At the centre of a toy dish antenna we need the feed that sticks out in front, and it also has to keep the dish on its mast. The dish is 56 mm across and 15 deep. A ribbed pin for 3 mm holes comes through its hub and stands 3.5 mm proud of a flat seat 6 mm across. The child pushes the feed on by hand. The dish leans 32 degrees and turns at 121 rpm on solar power, so keep the weight down, and the free end must be safe near faces. Plan on 100,000 a year.

The feed must grip 3.5 mm of pin and end bluntly. I give it a 3 mm hole, 4.5 mm deep, so it seats on the dish's hub before the pin bottoms; the pin's own ribs provide the grip. The foot is 5.4 mm across, within the 6 mm seat.

From there it tapers to 2.9 mm over 20.5 mm and ends in a 5.4 mm ball, which stands beyond the dish's rim and is what a face or finger meets. A 7.3 mm collar half way makes it look like an antenna feed and gives fingers something to push on.

It is moulded in ABS, lying in the parting, since ball and collar rule out a straight pull along the axis. One slide forms the hole and a narrower core behind it, 10 mm deep in all. That leaves walls of about 1 mm in the thick half, which would otherwise be heavy and sink.

The model, in CadQuery:

```python
"""Feed pin."""

import math
import cadquery as cq

LEAD_IN = 0.3
PEG = 3.0
MAST_PIN_L = 6
FEED_L, FEED_BALL, FEED_FOOT_D, FEED_NECK_D, FEED_COLLAR_AT, FEED_COLLAR_D = 20.5, 5.4, 5.4, 2.9, 11.5, 7.3
FEED_CORE_L = 10


def turned(profile):
    """Revolves a profile of (radius, height) about the Z axis."""
    return cq.Workplane("XZ").polyline(profile).close().revolve(360, (0, 0), (0, 1))


def radius(z):
    return (FEED_FOOT_D + (FEED_NECK_D - FEED_FOOT_D) * z / FEED_L) / 2


low, high, r = FEED_COLLAR_AT - 0.7, FEED_COLLAR_AT + 0.7, FEED_COLLAR_D / 2
pin = turned([(0, 0), (radius(0), 0), (radius(low), low), (r, low + 0.15), (r, high - 0.15), (radius(high), high), (radius(FEED_L), FEED_L), (0, FEED_L)])
ball = cq.Workplane("XY").sphere(FEED_BALL / 2).rotate((0, 0, 0), (0, 0, 1), 37).translate((0, 0, FEED_L))

# peg bore with a lead-in, then the narrower drafted core
depth = MAST_PIN_L - 1.5
core_r = (PEG - 0.6) / 2
core_end_r = core_r - (FEED_CORE_L - depth) * math.tan(math.radians(2))
bore = turned([
    (0, 0),
    (PEG / 2 + LEAD_IN, 0),
    (PEG / 2, LEAD_IN),
    (PEG / 2, depth),
    (core_r, depth),
    (core_end_r, FEED_CORE_L),
    (0, FEED_CORE_L),
])

result = pin.union(ball).cut(bore)
```
